This is the upright wall between a pallet stacker's mast and its drive compartment; 120 a year. Heights are from the floor, widths from the truck's middle, plus to the left as one looks from the drive compartment to the mast.

On its front stand two mast channels, outer faces at ±255, and two legs 130 wide at ±190, 25 to 80 high. The lift ram's shelf (440 to 460 high, ±100 wide) also hangs there. The ram pushes down with up to 35 kN, 63 mm in front of the wall. A stay holds the ram's tube at 1,055 to 1,065.

Behind, the deck's underside is at 383, and side webs have their inner faces at ±321. The battery's top ears take M8 at ±200, 968 high. A mast guard takes M6 at ±165, 1,055 high. On the front again, a height encoder takes M5 at +130, 195 and 285 high, and a scanner bracket M6 at ±22, 260 high.

A hose passes at (0, 305), and cables at (150, 330) and (−110, 1,012), in bushes for 44 mm holes. It works indoors.

Almost everything in the chassis meets this wall, so I make it one flat plate that also locates the rest for welding: S355, laser-cut, then drilled and tapped.

The ram stands in front of it, so at most 35 kN × 63 mm = 2.2 kN m bends it out of its plane. I take 12 mm plate, which also gives the M8 screws eight turns of thread.

The outline is an upside-down T. Up to 383 it is 642 wide and fills the space between the side webs, so their inner faces weld to its edges. Above that it narrows to 510, flush with the mast channels' outer faces. It ends at 1,070, 5 above the ram's stay, which so has plate to weld to over its full thickness.

Three holes of 44 take the bushes. All screws go into threads in the plate itself, since nobody can reach a nut behind the mast or the battery. It is powder-coated after welding.

CAD program (OpenSCAD, mm):

```openscad
// Bulkhead, drawn where it stands in the truck.
//
// x = 0 is the heel of the forks, 239 in front of the plate's front face; +x points forward, +y to the left, and z = 0 is the floor.

$fn = 96;

SIDES = [-1, 1];  // right, left

PLATE_Z0 = 383;
PLATE_Z1 = 398;
MAST_FRONT = -137;
MAST_DEEP = 102;
MAST_Y = 255;
MAST_BACK = MAST_FRONT - MAST_DEEP;
WALL_T = 12;  // bulkhead
WALL_TOP = 1070;
WALL_X = MAST_BACK - WALL_T;
LEG_Z0 = 25;
WEB_T = 12;
WEB_Y = 333;
CARRIER_Y = -110;
FORK_SCANNER_Z = 232;
BATTERY_H = 500;
RAIL = 40;
RUNNER_T = 10;
BATTERY_Z = PLATE_Z1 + RAIL + RUNNER_T;
DRAW_WIRE_Y = 130;
DRAW_WIRE_Z = 240;

// holes: y, z
SCANNER_BRACKET_SCREWS = [for (s = SIDES) [s * 22, FORK_SCANNER_Z + 28]];
DRAW_WIRE_SCREWS = [for (s = SIDES) [DRAW_WIRE_Y, DRAW_WIRE_Z + s * 45]];
GUARD_SCREWS = [for (s = SIDES) [s * 165, 1055]];
BATTERY_TOP_SCREWS = [for (s = SIDES) [s * 200, BATTERY_Z + BATTERY_H + 20]];
HOSE_WAY = [0, 305];  // through the bulkhead: y, z
SENSOR_WAY = [DRAW_WIRE_Y + 20, 330];
CARRIER_WAY = [CARRIER_Y, 1012];
WAY_D = 44;

wide = WEB_Y - WEB_T;

module outline() {
    translate([-wide, LEG_Z0])
        square([2 * wide, PLATE_Z0 - LEG_Z0]);
    translate([-MAST_Y, LEG_Z0])
        square([2 * MAST_Y, WALL_TOP - LEG_Z0]);
}

module holes(seats, d) {
    for (p = seats)
        translate(p)
            circle(d = d);
}

translate([WALL_X, 0, 0])
    rotate([90, 0, 90])
        linear_extrude(WALL_T)
            difference() {
                outline();
                holes([HOSE_WAY, SENSOR_WAY, CARRIER_WAY], WAY_D);
                holes(DRAW_WIRE_SCREWS, 5);
                holes(concat(GUARD_SCREWS, SCANNER_BRACKET_SCREWS), 6);
                holes(BATTERY_TOP_SCREWS, 8);
            }
```
